- Fills the space above a slide tube where it ends inside the outer section of a telescopic beam, so that the joint has no rock. Two sit side by side in each joint.
- Below: the tube's top, 65 mm wide with 7 mm corner radii, so flat for 25.5 mm either side of the middle.
- Above: the section's roof, nominally 5 mm higher. Both tubes vary by some tenths from batch to batch.
- The tube, with its packers welded on, is pushed 250 mm into the section from the end.
- Load: about 3.7 kN of pressure, shared by the pair; no movement afterwards.
- Shut in and dry.
- 800 a year.

The load is small for steel but the fit is not free to choose: any gap here lets the outer section rock. I use plain S235 strips, laser-cut 50 x 16 mm, with 2 mm corners. At 1.85 kN each, the pressure is 1.85 kN / 800 mm² = 2.3 MPa.

The 5 mm thickness comes from sheet picked to suit the batch of tube, and is then dressed until the joint goes together as a light drive fit. Machining every tube to a fixed gap would cost far more than filing a small strip.

Two narrow strips do better than one wide one. Each can lie out at the edge of the tube's flat, near the web that carries the force, and there is less face to dress. The 50 mm length keeps the pressure close to the tube's end, where the lever is longest.

CAD program (build123d, mm):

```python
"""Packer."""

from build123d import *

BEAM = 80
BEAM_WALL = 4
CENTRE_WALL = 6
SLIDE = 65
SLIDE_GAP = BEAM - 2 * CENTRE_WALL - SLIDE  # above the tube in the beam's centre section, on whose floor it lies
FLOOR_PACKER_T = CENTRE_WALL - BEAM_WALL  # under the tube in the outer section, whose walls are thinner
PACKER_L = 50
PACKER_W = 16
PACKER_T = SLIDE_GAP + FLOOR_PACKER_T
length = PACKER_L
width = PACKER_W
thickness = PACKER_T

with BuildPart() as plate:
    with BuildSketch():
        RectangleRounded(length, width, 2)
    extrude(amount=thickness)

result = plate.part
```
